- Needed: 20,000 a year, as the middle body of a servo motor. It holds the stator and carries its heat to both ends.
- Datum: front face, z rearward; rear face at z = 46.5.
- Stator: steel, 54 outside, z = 9 to 39, put in from behind. It must stay tight at 90 °C against 1.91 N m.
- Front neighbour: spigot 52.96, 2 long. Rear neighbour: spigot 54.96, 2 long, open over 8.8 mm at the top for the wires.
- Four M3 screws run right through at (-15.5, 26), (-26, -15.5), (15.5, -26), (26, 15.5). A 2 mm dowel enters 4 mm at each end at (-10.7, -27.6).
- Outline within 60 square. M5 screw heads, 8.5 across, must pass at (±24.75, ±24.75).
- Three 1.5 mm wires, side by side over 4.7 mm, leave at the top of the rear face.
- Coolant drips outside. Both end faces are set in sealant, and a cable outlet with a gasket covers the wires' way out; it sits on the top from z = 40.

The outline is the same from end to end, so I extrude it in 6063 and saw it to length; only the bore, end faces, wire notch and dowel holes are machined. The corners are cut back to flats of 39 mm, with a hollow radius, which leaves about 1 mm beside each M5 head. The profile has eight screw holes where four are used, so it is the same from either end.

The stator is held by shrinking, without screws or keys. The seat is 0.09 mm under its 54 mm. Warmed by 120 K the bore grows 54 x 23e-6 x 120 = 0.15 mm, so the frame slips on. With both parts at 90 °C it loses 54 x 11e-6 x 70 = 0.04 and keeps 0.05.

The bore steps from 53 in front, which makes the shoulder at z = 9, to 55 at the rear, where the neighbour's spigot fits. The thinnest wall at the seat is 1.6 mm, beside the screw holes. A notch 6 wide and 2 deep lets the wires out.

The part in FreeCAD (millimetres):

```python
"""Frame. A length of extrusion; the stator is shrunk in up to the shoulder."""

import math
import FreeCAD as App
import Part
from FreeCAD import Vector

SIDE = 60
FLAT_W = 39                     # the flats between the corner notches
EDGE_R, NOTCH_R = 1, 4
FRAME_AT = 8
BRACKET_AT = 54.5
FRAME_L = BRACKET_AT - FRAME_AT
LEAD = 0.4                      # lead-in chamfer
M3_CLEAR = 3.4
EAR_X, EAR_Y = 15.5, 26
BODY_SCREWS = [(-EAR_X, EAR_Y), (-EAR_Y, -EAR_X), (EAR_X, -EAR_Y), (EAR_Y, EAR_X)]
COVER_SCREWS = [(-x, y) for x, y in BODY_SCREWS]
DOWEL_XY = (-10.7, -27.6)
DOWEL_CLEAR = 2.1
DOWEL_DEPTH = 4.3
SPIGOT_L = 2
FRAME_BORE, STATOR_D, FRAME_MOUTH = 53, 54, 55
SHRINK_FIT = 0.09               # goes on at 140 C; 0.05 is left with the frame at 90 C
CORE_NOTCH_W = 6                # in the rear end, for the phase cores
STACK_AT = 17


def half_section(*points):
    """The (radius, z) outline of something turned."""
    outline = [Vector(0, r, z) for r, z in points]
    return Part.Face(Part.makePolygon(outline + outline[:1]))


def upright_edges(shape, radius):
    """The edges along Z at this distance from the axis."""
    return [e for e in shape.Edges
            if e.BoundBox.ZLength > FRAME_L / 2
            and abs(math.hypot(e.CenterOfMass.x, e.CenterOfMass.y) - radius) < 0.01]


def body(length):
    """The square with its four notched corners."""
    s, f = SIDE / 2, FLAT_W / 2
    points = [(s, -f), (s, f), (f, f), (f, s), (-f, s), (-f, f),
              (-s, f), (-s, -f), (-f, -f), (-f, -s), (f, -s), (f, -f)]
    outline = [Vector(x, y, 0) for x, y in points]
    solid = Part.Face(Part.makePolygon(outline + outline[:1])).extrude(Vector(0, 0, length))
    solid = solid.makeFillet(EDGE_R, upright_edges(solid, math.hypot(s, f)))
    return solid.makeFillet(NOTCH_R, upright_edges(solid, math.hypot(f, f)))


front, seat, mouth = FRAME_BORE / 2, (STATOR_D - SHRINK_FIT) / 2, FRAME_MOUTH / 2
shoulder, step = STACK_AT - FRAME_AT, FRAME_L - SPIGOT_L - LEAD

frame = body(FRAME_L)
for x, y in BODY_SCREWS + COVER_SCREWS:
    frame = frame.cut(Part.makeCylinder(M3_CLEAR / 2, FRAME_L + 2, Vector(x, y, -1)))

bore = half_section((0, 0), (front + LEAD, 0), (front, LEAD), (front, shoulder), (seat, shoulder), (seat, step - 1), (mouth, step),
                    (mouth, FRAME_L - LEAD), (mouth + LEAD, FRAME_L), (0, FRAME_L))
frame = frame.cut(bore.revolve(Vector(0, 0, 0), Vector(0, 0, 1), 360))

# a dowel hole in each end
for z in (0, FRAME_L):
    frame = frame.cut(Part.makeCylinder(DOWEL_CLEAR / 2, 2 * DOWEL_DEPTH, Vector(*DOWEL_XY, z - DOWEL_DEPTH)))

frame = frame.cut(Part.makeBox(CORE_NOTCH_W, 10, SPIGOT_L, Vector(-CORE_NOTCH_W / 2, SIDE / 2 - 5, FRAME_L - SPIGOT_L)))

result = frame.removeSplitter()
Part.show(result)
```
